The floor of a payload box on a drone's back is yours. Schools will redraw the box and make it in their own workshops.

Datum: the drone's centre line, y forward from midway between the front and rear motors, arms open.
- Below: two foam pads, 26 × 30 mm, at y = -46 and 0.
- End walls, 2 mm thick: tabs 10 mm long at x = ±13, y = 23.5 and -70.5.
- Side walls: outer faces at x = ±28.5 where they meet the floor, from y = -71.5 to 24.5. They lean outward by 7°.
- Two 2 mm cheeks hang below and hold the landing legs. Their tabs, 10 mm along y, are at x = ±23.3, y = -52 and 4.
- An antenna cap, 7 mm across, is glued over the left edge at y = -57. Its slot is 2.04 mm wide and 2.5 mm deep.
- Folded rotors stand 35.8 mm from the centre line.

Payload is 30 g. The legs hang from here in flight, but landing loads go mainly into the drone's belly. 20,000 a year.

A school can cut flat board from a drawing, so the floor is plywood, laser-cut and painted. It needs no bends or machining.

The antenna cap's 2.04 mm slot sets the thickness at 2 mm. Paint, at about 0.05 mm a face, would make that 2.1 mm, and the cap wouldn't go on. So both faces stay bare at the left edge, from y = -61 to -53 and 3 mm in. Masking tape folded over the edge keeps the paint off, and board over 2 mm is sanded down to 2 mm there before the cap is glued on. The tabs are made from 2 mm board as well, so one sheet serves.

The outline is 64 × 101 mm with 3.5 mm corners. It stands 3.5 mm outside the side walls, enough for the cap's 2.5 mm slot, and leaves 3.8 mm to the folded rotors. At the ends it stands out 2.5 mm, which leaves 2.4 mm of wood beyond the wall slots.

Eight slots take the tabs: four for the end walls and four for the cheeks. Each is 0.2 mm larger than its tab both ways, for glue and for variation in the board. The slots place the end walls and the cheeks without a jig. The middle stays uncut, and the foam pads below have a whole face to stick to.

The part in CadQuery (millimetres):

```python
"""Box base."""

import cadquery as cq

PLY = 2  # painted, but both faces stay bare under the antenna cap: x = -32 to -29, y = -61 to -53; thicker board is sanded to 2 there
SLOT_PLAY = 0.2
BASE_HALF = 32
BASE_Y = (-74, 27)
BOX_Y = (-71.5, 24.5)
WALL_TAB, CHEEK_TABS, TAB_L = 13, (-52, 4), 10
SADDLE_X = 22.3

BOX_MID, BOX_L = sum(BOX_Y) / 2, BOX_Y[1] - BOX_Y[0]

walls = [(s * WALL_TAB, BOX_MID + t * (BOX_L - PLY) / 2) for s in (1, -1) for t in (1, -1)]
cheeks = [(s * (SADDLE_X + PLY / 2), y) for s in (1, -1) for y in CHEEK_TABS]

result = (
    cq.Workplane("XY")
    .center(0, sum(BASE_Y) / 2)
    .rect(2 * BASE_HALF, BASE_Y[1] - BASE_Y[0])
    .extrude(PLY)
    .edges("|Z")
    .fillet(3.5)
    .faces(">Z")
    .workplane(origin=(0, 0, 0))
    .pushPoints(walls)
    .rect(TAB_L + SLOT_PLAY, PLY + SLOT_PLAY)
    .cutThruAll()
    .pushPoints(cheeks)
    .rect(PLY + SLOT_PLAY, TAB_L + SLOT_PLAY)
    .cutThruAll()
)
```
